- Beam in the roof of a small robot's welded steel frame. It carries one arm drive, the end of a second beam and the control box.
- Datum: x along the beam from the arm's plane, y outward, z up.
- Ends: square on a roof rail's side at x = 422.4; at x = -215.8 on the side of a like beam that lies at 60° to it. The second beam meets its inner side at x = 237.8.
- Drive plate, 76 wide, hangs below on two M8 screws at x = 66.9, y = ±26, in 17.5 mm solid sleeves welded through. Two 5 mm dowels at x = 58.5, y = ±14. Encoder lead in a 13 mm bush at x = 73.5, y = 10.5.
- Control box on top: four M4 screws at x = 160 and 330, y = -7.5 and 22.5; leads enter at x = 257, y = 0.
- Motor leads arrive through the roof rail and both neighbouring beams.
- Top flush with the roof; the drive's seat is 35.4 below it.
- Load: 40 N limb, and up to 35 N m of twist from a hand on the arm.
- Indoors; 10 a year.

The load that matters is twist, and the leads need a way through. A closed tube serves both. I take 76.2 by 34.9 mm S235 tube with a 1.5 mm wall, as wide as the drive plate. Under 35 N m its shear stress is 35,000 / (2 × 2,500 × 1.5) = 4.7 MPa.

It is sawn square at the rail and at 30° at the neighbouring beam, then drilled. The holes for the sleeves and the lead's bush go through both walls. The dowel holes, at 5.1 mm, are in the lower wall only; they and the bush's holes are drilled after the roof is welded. The sleeves stand 0.5 mm proud below, so the plate seats on their machined faces and not on the tube.

A 25 mm hole in the inner side opens into the second beam for its motor leads. On top are a 20 mm hole for the box's grommet and four 6 mm holes for M4 rivet nuts.

The model, in OpenSCAD:

```openscad
// Front carrier.

$fn = 96;

BASE_RADIUS = 150;
FRAME_SIDE = 890;
TUBE = 47.625;  // 1 7/8 inch square
TUBE_WALL = 1.5;
TUBE_CORNER = 3;
CENTRE = [25, 10];  // of the three shoulders, from the frame's centre
CARRIER_WIDTH = 76.2;
CARRIER_HEIGHT = 34.925;
PASS_D = 25;  // deburred cable way from tube to tube
BOX_GROMMET = [20, 15];  // hole and bore
RIVET_NUT_HOLE = 6;
BOX_GROMMET_AT = 257;
CRUSH_HOLE = 17.5;
RAIL_LENGTH = FRAME_SIDE - TUBE;  // along its centre line
RAIL_AT = RAIL_LENGTH / 2;
FRAME_INSIDE = RAIL_AT - TUBE / 2;
SIN60 = sin(60);
CARRIER_START = -(1.5 * BASE_RADIUS - CARRIER_WIDTH / 2) / SIN60;
CARRIER_JUNCTION = BASE_RADIUS * SIN60 - CARRIER_START / 2;  // where the next carrier meets its inner wall
CARRIER_END = [FRAME_INSIDE + CENTRE[0], 0];  // where it meets the roof, and its mitre there
PLATE_THICK = 31.75;
PLATE_AT = 51;  // its arm face, from the arm's middle
PLATE_SCREW_SPACING = 52;
DOWEL = [5, 12];
DOWEL_SPACING = 28;
DOWEL_Z = 7.5;
CABLE_BORE = [11, 10.5, 22.5, 113];  // in the drive plate: diameter, place along y, distance from its arm face, and depth; the encoder's plug passes through it
BUSH_HOLE = 13.1;
CASE_X = -220;
CASE_MIDDLE = 37.5;  // from the box's back to the carrier's centre line
CASE_SCREWS = [for (x = [-85, 85], z = [-7.5, 22.5]) [x, CASE_MIDDLE + z]];  // from the box's middle, and from its back
eps = 0.01;

module rounded_rectangle(width, height, r) {
    offset(r = r) square([width - 2 * r, height - 2 * r], center = true);
}

// A length of hollow section along x. Each end is [x on the centre line, mitre angle].
module tube(width, height, start, end) {
    intersection() {
        rotate([90, 0, 90])
            linear_extrude(2 * FRAME_SIDE, center = true)
                difference() {
                    rounded_rectangle(width, height, TUBE_CORNER);
                    rounded_rectangle(width - 2 * TUBE_WALL, height - 2 * TUBE_WALL, TUBE_CORNER - TUBE_WALL);
                }
        linear_extrude(2 * height, center = true)
            polygon([
                [start[0] - width * tan(start[1]), -width],
                [end[0] - width * tan(end[1]), -width],
                [end[0] + width * tan(end[1]), width],
                [start[0] + width * tan(start[1]), width]
            ]);
    }
}

// Holes [point on the outer face, rotation of the way in, diameter] through one wall of a tube.
module wall_holes(holes) {
    for (hole = holes)
        translate(hole[0])
            rotate(hole[1])
                translate([0, 0, -eps])
                    cylinder(d = hole[2], h = 2 * TUBE_WALL + eps);
}

UNDERSIDE = [0, 0, 0];
TOPSIDE = [180, 0, 0];
INNER_SIDE = [-90, 0, 0];
PLATE_SCREWS = [for (side = [-1, 1]) [PLATE_AT + PLATE_THICK / 2, side * PLATE_SCREW_SPACING / 2]];
BUSH_AT = [PLATE_AT + CABLE_BORE[2], CABLE_BORE[1]];
BOTH_WALLS = [[-CARRIER_HEIGHT / 2, UNDERSIDE], [CARRIER_HEIGHT / 2, TOPSIDE]];
PLATE_SEAT_HOLES = concat(  // over each motor plate
    [for (side = [-1, 1]) [[PLATE_AT + DOWEL_Z, side * DOWEL_SPACING / 2, -CARRIER_HEIGHT / 2], UNDERSIDE, DOWEL[0] + 0.1]],
    [for (wall = BOTH_WALLS) [[BUSH_AT[0], BUSH_AT[1], wall[0]], wall[1], BUSH_HOLE]]
);
CRUSH_HOLES = [for (wall = BOTH_WALLS, at = PLATE_SCREWS) [[at[0], at[1], wall[0]], wall[1], CRUSH_HOLE]];
JUNCTION_HOLE = [[CARRIER_JUNCTION, -CARRIER_WIDTH / 2, 0], INNER_SIDE, PASS_D];
RIVET_NUTS = [for (screw = CASE_SCREWS) [CENTRE[0] - CASE_X - screw[0], screw[1] - CASE_MIDDLE]];
CARRIER_HOLES = concat(
    CRUSH_HOLES,
    [JUNCTION_HOLE],
    [[[BOX_GROMMET_AT, 0, CARRIER_HEIGHT / 2], TOPSIDE, BOX_GROMMET[0]]],
    [for (at = RIVET_NUTS) [[at[0], at[1], CARRIER_HEIGHT / 2], TOPSIDE, RIVET_NUT_HOLE]]
);

difference() {
    tube(CARRIER_WIDTH, CARRIER_HEIGHT, [CARRIER_START, -30], CARRIER_END);
    wall_holes(concat(PLATE_SEAT_HOLES, CARRIER_HOLES));
}
```
